In our valve drive the worm's bearing, 52 mm across, and its disc springs are loaded from the motor's side. Something must then close that bore and hold the springs.

Datum is the plane where the springs end, on the worm's axis; distances run towards the motor. Up to the datum the cast iron housing is bored 52. From there it may be opened up to 57 mm, and its wall ends at 7.6 mm. A spur gear on the shaft can come as near as 11.6 mm.

The springs are 50 across and press with up to 4.6 kN. Inside them runs a sleeve, 25 mm outside and 20.5 inside; its end must be stopped 4.1 mm past the datum. The shaft, 19 mm, turns through the middle and must stay clear. The position has to be exact, since it sets the torque at which the motor stops. It sits in oil mist, and 300 are needed each year.

With a gear 11.6 mm away there is no room for a bolted cap, so I make a threaded ring. The 52 mm bearing has to pass through the thread first. M56 × 1.5 leaves a core of 54.5 mm, which lets it through.

Position can't depend on how far someone turns the ring. A plain nose, 54 across and 2.3 long, runs ahead of the thread and tightens on the shoulder where the housing narrows to 52. The springs then always end in the same plane.

The ring is 9.5 thick. About 4 mm of full thread engages, and 4.6 kN puts it at some 12 MPa in shear. A 26 mm counterbore, 4.1 deep, lets the sleeve in and stops it at its floor. From there a 20 mm hole clears the shaft by 0.5 mm.

It is turned from 42CrMo4, as the stop takes blows. Two 5 mm holes on a 40 mm circle take a pin spanner.

CAD program (FreeCAD, mm):

```python
"""Spring abutment. Closes the worm's bore once the bearing is pressed on from the motor's side; a pin spanner tightens it on its shoulder, with threadlocker."""

from math import cos, radians, sin
import FreeCAD as App
import Part
from FreeCAD import Vector

BEARING_BORE = 20
PACK_L = 17.4
PACK_GUIDE_D = 25
PACK_GUIDE_L = 18.5
WORM_FLOAT = 3
ABUTMENT_THREAD, ABUTMENT_H, ABUTMENT_NOSE = 56, 9.5, 2.3  # M56 x 1.5, behind the disc springs at the motor's end


def polar(r, angle):
    return r * cos(radians(angle)), r * sin(radians(angle))


def circle_of(d, n, start=0):
    return [polar(d / 2, start + 360 * k / n) for k in range(n)]


def turned(outside, inside):
    """A solid about z. Both profiles rise, as (diameter, height)."""
    outline = outside + inside[::-1]
    points = [Vector(d / 2, 0, z) for d, z in outline]
    section = Part.Face(Part.makePolygon(points + points[:1]))
    return section.revolve(Vector(0, 0, 0), Vector(0, 0, 1), 360)


def plain(d, start, end):
    return [(d, start), (d, end)]


def eased(d, start, end, edge=0.5):
    """A chamfered length of shaft; with a negative edge, of bore."""
    return [(d - 2 * edge, start), (d, start + abs(edge)), (d, end - abs(edge)), (d - 2 * edge, end)]


def bore(d, depth, x, y, top):
    return Part.makeCylinder(d / 2, depth, Vector(x, y, top - depth))


ABUTMENT_STOP, ABUTMENT_HOLES = PACK_GUIDE_L + WORM_FLOAT - PACK_L, circle_of(40, 2)
ABUTMENT = ([(ABUTMENT_THREAD - 2, 0), *eased(ABUTMENT_THREAD, ABUTMENT_NOSE, ABUTMENT_H, 1)],
            plain(PACK_GUIDE_D + 1, 0, ABUTMENT_STOP) + plain(BEARING_BORE, ABUTMENT_STOP, ABUTMENT_H))

abutment = turned(*ABUTMENT)
for x, y in ABUTMENT_HOLES:
    abutment = abutment.cut(bore(5, 5, x, y, ABUTMENT_H))

result = abutment
Part.show(result)
```
